- Job: turn two claws and a cam through half a turn, to lock a centrifuge's lid; by motor, or by a 5 mm hex key when the power is off.
- Datum: midway between the claws, x toward the motor, mm.
- Two plain bushes, bore 12.04, in 2 mm cheeks at x ±92 to ±94.
- Claws at x ±76 and cam at x -100.5, each bored 12 with an M4 set screw.
- Gearmotor's face at x 114; its 6 mm shaft reaches back to x 100 and has a flat.
- Seen from the motor, with the rear at 0° and up at 90°, that flat faces 90° and the M4 screws come in at 222°.
- The key enters through a hole in the case wall, whose inner face is at x -203.
- The shaft goes in last, endwise from the key's side, through cam, bushes and claws.
- Load: 1.5 N m rated, 3 N m peak; the lid pulls about 33 N.
- 150 a year; occasional damp.

Because the shaft is pushed in through everything it carries, it has one diameter all along: 11.95 mm, which runs in the 12.04 bushes and slides through the 12 mm bores. It is stainless 303 bar, ground to size, 310 long, so no coating can wear off in the bushes.

Strength isn't the question. At 3 N m, even the section round the motor's bore sees only about 10 MPa of shear, before its screw holes.

- Three flats, 7 long and about 0.5 deep, take the claws' and cam's set screws. Marks from the screws stay below the running surface, so the shaft can be drawn out again.
- The motor end is bored 6.1 x 14 and has two M3 set screws, so it is its own coupling.
- The other end stops 5 mm inside the wall. Its hexagon is 5.1 across flats and 7 deep, broached over a pilot hole 10 mm deep that leaves room for the chips.

CAD program (CadQuery, mm):

```python
"""Lock shaft, drawn along z: the brief's x is z here, the rear (0°) is +x and the machine's up (90°) is +y."""

from math import cos, radians, sin, tan
import cadquery as cq

GEAR_SHAFT_D = 6
HOOK_X = 76
CLAW_SET = -138
LOCK_FLAT_L = 7
LOCK_SHAFT_D = 12
LOCK_SHAFT_X = (-198, 112)
LOCK_FLAT = 5.5
CAM_X = -100.5
KEY_FLATS_AF = 5
KEY_DEPTH = 7
KEY_PILOT, KEY_PILOT_DEPTH = KEY_FLATS_AF + 0.1, KEY_DEPTH + 3
COUPLING_D, COUPLING_DEPTH, COUPLING_SET_X = GEAR_SHAFT_D + 0.1, 14, (102.5, 108)


def polar(r, angle):
    return (r * cos(radians(angle)), r * sin(radians(angle)))


def drill_shape(d, depth):
    """A blind hole, down from the origin, that ends in the drill's point."""
    return (
        cq.Workplane("XZ")
        .polyline([(0, 0), (d / 2, 0), (d / 2, -depth), (0, -depth - point(d))])
        .close()
        .revolve(360, (0, 0), (0, 1))
    )


def point(d):
    """The height of a drill's point."""
    return d / 2 / tan(radians(59))


LOCK_FLATS = [CAM_X, -HOOK_X, HOOK_X]
JOURNAL_D = LOCK_SHAFT_D - 0.05

left, right = LOCK_SHAFT_X
shaft = (
    cq.Workplane("XY", origin=(0, 0, left))
    .circle(JOURNAL_D / 2)
    .extrude(right - left)
    .faces("|Z")
    .edges()
    .chamfer(0.5)
)

# for the set screws
flats = (
    cq.Workplane(cq.Plane(origin=(*polar(LOCK_FLAT, CLAW_SET), 0), xDir=(0, 0, 1), normal=(*polar(1, CLAW_SET), 0)))
    .pushPoints([(x, 0) for x in LOCK_FLATS])
    .rect(LOCK_FLAT_L, LOCK_SHAFT_D)
    .extrude(2)
)
shaft = shaft.cut(flats)

shaft = shaft.cut(drill_shape(COUPLING_D, COUPLING_DEPTH).translate((0, 0, right)))
set_holes = (
    cq.Workplane(cq.Plane(origin=(0, LOCK_SHAFT_D / 2, 0), xDir=(0, 0, 1), normal=(0, 1, 0)))
    .pushPoints([(x, 0) for x in COUPLING_SET_X])
    .circle(3 / 2)
    .extrude(-LOCK_SHAFT_D / 2)
)
shaft = shaft.cut(set_holes)

pilot = drill_shape(KEY_PILOT, KEY_PILOT_DEPTH).rotate((0, 0, 0), (1, 0, 0), 180).translate((0, 0, left))
key = (
    cq.Workplane("XY", origin=(0, 0, left))
    .polygon(6, KEY_PILOT / cos(radians(30)))
    .extrude(KEY_DEPTH)
)
shaft = shaft.cut(pilot).cut(key)

result = shaft
```
